Five settings of a tap knob, 18° apart and centred on the front, are marked and locked by this part, which lies on a transformer's cover outdoors for 25 years. It fits over the switch's plastic neck, 29.8 mm round and 25.8 mm across two flats that face left and right, which ends 7.5 mm above the cover; a nut 36 mm across flats presses on it and holds the switch. The knob is 59 mm across at its foot, has a pointer out to 38 mm radius, and lifts by 9 mm; its pointed 4 mm pin, at 32 mm radius, rests with its tip 0.5 mm above the cover, and its travel ends against a 6 mm stop pin, welded into this part at 27.5 mm radius at the rear, all under a hand's 3 N m, while a knob let go between settings must find the nearer one or visibly stand high (1,500 a year).

Being both scale and lock, the dial has to keep its marks and its holes in the weather without paint. It is a disc of stainless steel, laser cut from 8 mm plate, with its key hole milled, its other holes drilled and its ticks and figures engraved 0.3 mm deep.

At 8 mm it stands 0.5 mm above the neck, so the nut clamps the dial and not the plastic. The pin must rise 7.5 mm to leave its hole, and the knob's 9 mm of lift clears that by 1.5 mm.

The five 4.2 mm holes are countersunk to 9.8 mm. Their centres are 2 × 32 × sin 9° = 10.0 mm apart, so only a 0.2 mm ridge remains between them: the pin slides into one side or the other, or balances 7.5 mm high in plain sight. A forced knob loads a hole with 3 / 0.032 = 94 N.

The key hole has 0.2 mm a side on the neck. Ticks from 38 to 44 mm radius begin where the pointer ends, hence the 90 mm diameter. But the five are alike, and alone they would not tell one setting from another. So the figures 1 to 5, 4 mm high, are engraved beside them in the order of the transformer's rating plate, from right to left as seen from the front: 1, for the highest voltage, stands at the right-hand setting, where the switch leaves the most turns in circuit. The figures begin at 39 mm radius, 1 mm beyond the pointer, so that it covers none of them.

The model, in CadQuery:

```python
"""Dial. The countersinks nearly meet, and lead the index pin into the nearer tap; between two taps the knob stands 7.5 mm high."""

import cadquery as cq

TAP_STEP = 18
TAPS = 5
TAP_END = TAP_STEP * (TAPS - 1) / 2
INDEX_R = 32
STOP_R = 27.5
STOP_PIN_D = 6
DIAL_D = 90
DIAL_T = 8
DIAL_CORNER_R = 2.5
INDEX_HOLE_D = 4.2
INDEX_RAMP_D = 9.8
TICK_R = (38, 44)
FIGURE_W = 2.4
FIGURE_H = 4
FIGURE_X = 3  # from its tick to its middle
FIGURE_LINE = 0.3  # wide and deep, like a tick
# The strokes of 1 to 5: middle (x, y) and length along x and y, in halves of a figure's width and height. The 1 has a foot, so that it isn't taken for a tick
FIGURES = (
    [(-0.5, 1, 1, 0), (0, 0, 0, 2), (0, -1, 2, 0)],
    [(0, 1, 2, 0), (1, 0.5, 0, 1), (0, 0, 2, 0), (-1, -0.5, 0, 1), (0, -1, 2, 0)],
    [(0, 1, 2, 0), (1, 0, 0, 2), (0, 0, 2, 0), (0, -1, 2, 0)],
    [(-1, 0.5, 0, 1), (0, 0, 2, 0), (1, 0, 0, 2)],
    [(0, 1, 2, 0), (-1, 0.5, 0, 1), (0, 0, 2, 0), (1, -0.5, 0, 1), (0, -1, 2, 0)],
)
SWITCH_NECK_D = 30
SWITCH_FLAT = 13
DIAL_FIT = 0.1


def keyed_hole(depth, fit):
    """The hole for the switch's neck and its two flats."""
    flats = cq.Workplane("XY").rect(2 * (SWITCH_FLAT + fit), 2 * SWITCH_NECK_D).extrude(depth)
    return cq.Workplane("XY").circle(SWITCH_NECK_D / 2 + fit).extrude(depth).intersect(flats)


INDEX_SPOTS = dict(startAngle=-90 - TAP_END, angle=TAP_STEP, count=TAPS, fill=False)


def dial_hole():
    """Milled, with 0.2 of play a side on the moulded neck."""
    return keyed_hole(DIAL_T, DIAL_FIT).edges("|Z").fillet(DIAL_CORNER_R)


def figures():
    """Each stands beside its tick with its foot outward; 1, the highest voltage, is at the right."""
    w, h = (FIGURE_W - FIGURE_LINE) / 2, (FIGURE_H - FIGURE_LINE) / 2
    strokes = cq.Workplane("XY")
    for k, figure in enumerate(FIGURES):
        for x, y, along_x, along_y in figure:
            stroke = cq.Workplane("XY").box(along_x * w + FIGURE_LINE, along_y * h + FIGURE_LINE, 2 * FIGURE_LINE)
            stroke = stroke.translate((FIGURE_X + x * w, y * h - sum(TICK_R) / 2, DIAL_T))
            strokes.add(stroke.rotate((0, 0, 0), (0, 0, 1), TAP_END - k * TAP_STEP))
    return strokes


result = (
    cq.Workplane("XY")
    .circle(DIAL_D / 2)
    .extrude(DIAL_T)
    .cut(dial_hole())
    .faces(">Z")
    .workplane(origin=(0, 0, DIAL_T))
    .polarArray(INDEX_R, **INDEX_SPOTS)
    .cskHole(INDEX_HOLE_D, INDEX_RAMP_D, 90)
    .faces(">Z")
    .workplane(origin=(0, 0, DIAL_T))
    .polarArray(sum(TICK_R) / 2, **INDEX_SPOTS)
    .rect(TICK_R[1] - TICK_R[0], 0.3)
    .cutBlind(-0.3)  # tick
    .cut(figures())
    .faces(">Z")
    .workplane(origin=(0, 0, DIAL_T))
    .pushPoints([(0, STOP_R)])
    .hole(STOP_PIN_D)
)
```
